Four million of these a year carry 0.48 A each from an RJ45 plug's blade to a circuit board, for 750 matings at -10 to 60 °C. With x back from the plug face and z up from the outer face of the cap under the jack, the tail enters a 0.9 mm hole at x 9.1 in a board between z 13.5 and 14.3, and the leg lies centred at z 12.6 in a 0.42 mm groove that ends at x 6.7. Ahead of it there is room to x 1.1 and up to z 15.0, but the plug fills the space below z 10.8 as far as x 11.0. The free tip rests at z 7.85 in a slot 0.58 mm wide, at that height x 11.0 to 11.85, which leans back 16 degrees as it rises to z 10.6. The arm must slope 13 to 24 degrees with a plug in, press with about 1 N or more, and stay 0.4 mm from its neighbours at 1.02 mm pitch.

A straight arm of 7 mm would yield when the plug swings it by 10 degrees, so the spring needs more length than the plug's space allows. I take it forward and round a loop above the plug: about 18.4 mm are free between groove and tip.

The loop's inner radius is 1.5 mm, three times the strip's thickness. At 4.0 mm high outside it nearly fills the room between z 10.8 and 15.0. From there the arm slopes down at 24 degrees.

The material is spring-temper phosphor bronze, 0.5 mm thick, from a progressive die, with gold where the plug wipes. It is 0.48 mm wide, so the leg presses into its groove, and 0.62 mm wide round the loop, where it bends most; that leaves just 0.40 mm to the next contact. The tail is chamfered to find its hole and stands 0.4 mm out of the board for solder. I estimate 1.1 to 2.3 N across the range of plugs, to be tested.

The model, in OpenSCAD:

```openscad
// Short contact.

$fn = 96;

PLAY = 0.1;
BOARD_Z = 13.5;
BOARD_T = 0.8;
TAIL_OUT = 0.4;
COMB_Z = [7.85, 10.6];
BOARD_TOP = BOARD_Z + BOARD_T;
STRIP_T = 0.5;
STRIP_W = 0.48;
SPRING_W = 0.62;
BEND_R = 1.5;
TAIL_R = 1.0;
TAIL_X = 9.1;
LEG_Z = 12.6;
LOOP_X = 3.25;
LOOP_Z = 12.85;
RISE = 55;
CROWN = 0.5;
LOOP = 178;
LAND = 1.2;
KNEE = 22;
MID_R = BEND_R + STRIP_T / 2;
RISE_L = (LOOP_Z - LEG_Z + MID_R * (2 * cos(RISE) - 1)) / sin(RISE);
LEG_X = LOOP_X + CROWN + 2 * MID_R * sin(RISE) + RISE_L * cos(RISE);
eps = 0.01;

// The straights of a contact from its tail to its tip, and the bends between them as turn and inner radius.
slope = 180 - LOOP + KNEE;
land = 180 - LOOP;
knee_z = LOOP_Z - MID_R * (2 * cos(land) - cos(slope)) - LAND * sin(land);
arm = (knee_z - STRIP_T / 2 * cos(slope) - COMB_Z[0]) / sin(slope);
corner = TAIL_R + STRIP_T / 2;
straights = [BOARD_TOP + TAIL_OUT - LEG_Z - corner, TAIL_X - corner - LEG_X, RISE_L, CROWN, LAND, arm];
bends = [[-90, TAIL_R], [-RISE, BEND_R], [RISE, BEND_R], [LOOP, BEND_R], [-KNEE, BEND_R]];

// The two ends of a straight, each as x, z and heading.
function straight(start, length) =
    let (a = start[2])
    [start, [start[0] + length * cos(a), start[1] + length * sin(a), a]];

// The points along a bend from its start to its end, each as x, z and heading.
function bend(start, turn, radius) =
    let (
        a = start[2],
        r = sign(turn) * radius,
        cx = start[0] - r * sin(a),
        cz = start[1] + r * cos(a),
        steps = ceil($fn * abs(turn) / 360)
    )
    [start, for (i = [1 : steps])
        let (h = a + turn * i / steps)
        [cx + r * sin(h), cz - r * cos(h), h]];

// The straights and bends in turn, from the i-th straight on.
function contact_run(start, i = 0) =
    let (line = straight(start, straights[i]))
    i == len(bends) ? [line] :
    let (arc = bend(line[1], bends[i][0], bends[i][1] + STRIP_T / 2))
    concat([line, arc], contact_run(arc[len(arc) - 1], i + 1));

// A flat strip of the given width along the straights and bends of its middle line.
module strip(pieces, width) {
    middle = [pieces[0][0], for (piece = pieces) for (i = [1 : len(piece) - 1]) piece[i]];
    left = [for (p = middle)
        [p[0] - STRIP_T / 2 * sin(p[2]), p[1] + STRIP_T / 2 * cos(p[2])]];
    back = [for (i = [len(middle) - 1 : -1 : 0])
        let (p = middle[i])
        [p[0] + STRIP_T / 2 * sin(p[2]), p[1] - STRIP_T / 2 * cos(p[2])]];
    rotate([90, 0, 0])
        linear_extrude(height = width, center = true)
            polygon(concat(left, back));
}

run = contact_run([TAIL_X, BOARD_TOP + TAIL_OUT, -90]);

module contact() {
    difference() {
        union() {
            strip(run, STRIP_W);
            strip([for (i = [5 : len(run) - 3]) run[i]], SPRING_W);
        }

        // the long edges of the tail's end
        for (side = [-1, 1])
            translate([TAIL_X, side * STRIP_W / 2, BOARD_TOP + TAIL_OUT])
                rotate([45, 0, 0])
                    cube([STRIP_T + 2 * eps, PLAY * sqrt(2), PLAY * sqrt(2)], center = true);
    }
}

contact();
```
